This is the wheel that turns a watch's stopwatch hand, once a minute. It is driven by a disc that swings into mesh sideways: 48 pointed teeth, pitch radius 2.4, tips 0.12 above and roots 0.24 below that, turning 1.25 times a minute, 5.4 mm away when engaged. The wheel goes on an arbor 0.51 across, up to a shoulder. A curved friction washer 2.0 across presses on its other face, and a brake shoe on its rim. The hand and a cam on the same arbor are heavy toward 90 and 124 degrees. Twenty a year.

One turn a minute from 1.25 means 48 x 1.25 = 60 teeth, on a pitch radius of 3.0, which fits the 5.4 between centres. The teeth are pointed like the disc's, so that they slip into mesh instead of landing tip on tip.

The wheel also serves as a counterweight. Two openings, from 10 to 92 and from 104 to 186 degrees, lighten the side toward which hand and cam are heavy; the other half stays solid. They start at a radius of 1.05, so the 2.0 washer always has a full face to rub on, and end at 2.5, which leaves 0.26 of rim under the teeth for the brake.

It is 0.22 thick, laser-cut from phosphor bronze sheet with its teeth, and gilt.

CAD program (FreeCAD, mm):

```python
"""Runner. Opened on the side to which hand and heart point, as their counterweight."""

from math import cos, radians, sin
import FreeCAD as App
import Part
from FreeCAD import Vector


def polar(r, angle):
    return Vector(r * cos(radians(angle)), r * sin(radians(angle)), 0)


WIRE = 0.5
RUNNER_TEETH = 60
FINE_MODULE = 0.1
FINE_TIP = 0.12
RUNNER_T = 0.22


def sector(r0, r1, a0, a1):
    outer = Part.makeCylinder(r1, RUNNER_T, Vector(0, 0, 0), Vector(0, 0, 1), a1 - a0)
    ring = outer.cut(Part.makeCylinder(r0, RUNNER_T))
    return ring.rotated(Vector(0, 0, 0), Vector(0, 0, 1), a0)


def star(count, *tooth):
    """The points (radius, angle) of one tooth, repeated all round."""
    return [polar(r, a + 360 * k / count) for k in range(count) for r, a in tooth]


def fine_teeth(count):
    """Pointed teeth, which find their mesh at once. Too fine for the hob, they are cut by the laser"""
    return star(count, (FINE_MODULE * count / 2 + FINE_TIP, 0), (FINE_MODULE * count / 2 - 2 * FINE_TIP, 180 / count))


points = fine_teeth(RUNNER_TEETH)
outline = Part.makePolygon(points + [points[0]])
result = Part.Face(outline).extrude(Vector(0, 0, RUNNER_T))
result = result.cut(Part.makeCylinder(WIRE / 2, RUNNER_T))
for a in (10, 104):
    result = result.cut(sector(1.05, 2.5, a, a + 82))

Part.show(result)
```
